- Gives a setting ring its clicks and holds it between them.
- Ring: 50 notches round its edge, 0.38 deep, crests about 7.2 mm from the axis and rounded to 0.15; notched length 3.9 mm.
- The spring has a pocket over the ring, 14.1 mm across and 3.75 mm along the axis. Two ledges hold it down. Their undersides are 7.5 mm from the axis and start 6.2 mm either side of the middle. Between them there is 1.2 mm of room above.
- Wanted torque at the ring: 10 to 40 N mm, best below 20 for the fingers.
- Thousands of turns, indoors; no fastening, as it drops in during assembly.
- 100,000 a year.

The pocket suggests a leaf lying under both ledges, with a bent nose pressing down into the notches. It needs no fastening: the ring keeps it against the ledges.

The leaf is 14 × 3.5 mm, of 0.15 mm 301. Fitted, it is bowed about 0.6 mm over the 12.4 mm between ledges. The force is 48 × 190,000 × 0.00098 × 0.6/12.4³ = 2.8 N. Bending stress is about 670 MPa, and higher on a crest, so the strip must be spring-hard.

The nose's inside radius is 0.6 mm, four thicknesses, so hard strip bends without cracking. Its round outside rests on two crests at a slope near 30°. With a friction angle of 10°, 2.8 × tan 40° × 7.2 gives about 17 N mm.

Stamping and bending suit the flat shape and the quantity.

CAD program (FreeCAD, mm):

```python
"""Click spring, drawn as fitted, bowed by the ring.

It is made with its legs flat and in line, and the nose's sides at 45 degrees to them.
X runs along the ring, whose axis lies 7.425 mm below the origin; +Z points to the ledges."""

import math
import FreeCAD as App
import Part
from FreeCAD import Vector

LEAF, LEAF_WIDTH, LEAF_HALF, LEAF_BEND, LEAF_ANGLE, LEAF_SLOPE = 0.15, 3.5, 7, 0.6, 45, 0.7
LEDGE_Y = 6.2
LEAF_BOW = 5.5  # degrees by which each leg of the fitted click spring is bent from flat


def at(centre, radius, turn):
    """The point at a radius from centre, turned from +z towards +y."""
    return centre + Vector(0, radius * math.sin(turn), radius * math.cos(turn))


def line(a, b):
    return Part.LineSegment(a, b).toShape()


def arc(centre, radius, start, stop):
    """An arc about centre between two turns."""
    return Part.Arc(*[at(centre, radius, t) for t in (start, (start + stop) / 2, stop)]).toShape()


bow, angle, mid = math.radians(LEAF_BOW), math.radians(LEAF_ANGLE - LEAF_BOW), LEAF_BEND + LEAF / 2
slope = LEAF_SLOPE + mid * (math.tan(angle) + math.tan((angle + bow) / 2))
run, drop = slope * math.cos(angle), slope * math.sin(angle)
end, knee = [(LEDGE_Y - y) * math.tan(bow) for y in (LEAF_HALF, run)]

# Centres of the bends, and the middle of the leaf's tip
valley = Vector(0, 0, knee - drop + mid / math.cos(angle))
crest = at(Vector(0, run, knee), -mid / math.cos((angle + bow) / 2), (bow - angle) / 2)
tip = Vector(0, LEAF_HALF, end)


def side(h, last):
    """One side of the +y leg, at h from its middle, from the middle bend out to last."""
    return [
        line(at(valley, h - mid, -angle), at(crest, mid + h, -angle)),
        arc(crest, mid + h, -angle, bow),
        line(at(crest, mid + h, bow), last),
    ]


half = LEAF / 2
top = tip + Vector(0, 0, half / math.cos(bow))
bottom = at(tip, -half, bow)

# The tip is cut off square at LEAF_HALF, and rounded below
leg = side(half, top)
leg += [line(top, at(tip, -half, 0)), arc(tip, -half, 0, bow)]
leg += reversed(side(-half, bottom))

# Round the profile: +y leg, under the middle bend, -y leg, over the middle bend
edges = leg + [arc(valley, -half - mid, -angle, angle)]
edges += [e.mirror(Vector(0, 0, 0), Vector(0, 1, 0)) for e in reversed(leg)]
edges += [arc(valley, half - mid, -angle, angle)]
profile = Part.Face(Part.Wire(edges))

result = profile.extrude(Vector(LEAF_WIDTH, 0, 0))
Part.show(result)
```
